- Closes a 2 L buffer bottle and carries the suction line. The user unscrews it at each refill, often with wet gloves, with up to about 2 N m.
- Datum: the bottle's axis at its rim. The neck is 89 mm outside and 83 mm inside, with a thread of 4.23 mm pitch along its top 6.5 mm. A bead about 91 mm across begins 14.5 mm below the rim; the cap must end above it.
- Hose connector: on the axis, with a 6.35 mm threaded stud reaching 9 mm down from its seat. A hexagon, 11 mm across flats, sits above; a nut of the same width, 3 mm thick, clamps it from below. A light dip tube hangs from the stud.
- The washer draws 2.4 mL in about a second. Air must replace it, or the dose falls short.
- In contact with salt buffer and dilute disinfectant; wiped with 70% ethanol.
- Quantity: 1,500 a year.

The cap needs an internal thread, a clamped connector and a way in for air. Injection moulding forms all three in one piece, with the thread on a core that unscrews. Polypropylene withstands buffer, disinfectant and ethanol.

The ceiling is 2.5 mm thick and seats directly on the rim. With the 3 mm nut it takes 5.5 mm of the 9 mm stud, which passes through a 6.5 mm hole.

A 1.5 mm vent has 1.77 mm² of area, so air enters at only 2,400 / 1.77 = 1,360 mm/s, or 1.4 m/s. It lies 14 mm from the axis, where neither hexagon nor nut covers it.

The skirt is 13 mm deep. Its upper half carries the thread, a turn and a half; below that it widens by 0.4 mm a side, which guides the cap on to the neck. Sixty ribs around the outside give wet gloves a hold, since 2 N m at a radius of 48 mm takes about 42 N of friction.

CAD program (CadQuery, mm):

```python
"""Supply cap."""

import cadquery as cq

WALL = 2.5
NECK_D = 89
NECK_THREAD = 6.5
CAP_D, CAP_SKIRT, CAP_RIBS, CAP_VENT = 96.5, 13, 60, 14

r = CAP_D / 2
cap = (
    cq.Workplane("XZ")
    .polyline([
        (3.25, 0), (NECK_D / 2, 0), (NECK_D / 2, -NECK_THREAD), (NECK_D / 2 + 0.4, -CAP_SKIRT), (r, -CAP_SKIRT),
        (r - 0.3, WALL + 1), (r - 2.5, WALL + 1), (r - 3, WALL), (3.25, WALL),
    ])
    .close()
    .revolve(360, (0, 0, 0), (0, 1, 0))
)

rib = cq.Solid.makeCone(1, 0.7, CAP_SKIRT + WALL)
ribs = (
    cq.Workplane("XY", origin=(0, 0, -CAP_SKIRT))
    .polarArray(r - 0.3, 0, 360, CAP_RIBS)
    .eachpoint(lambda loc: rib.moved(loc), useLocalCoordinates=True)
)
cap = cap.union(ribs)

vent = cq.Workplane("XY").center(0, CAP_VENT).circle(1.5 / 2).extrude(WALL)
cap = cap.cut(vent)

result = cap
```
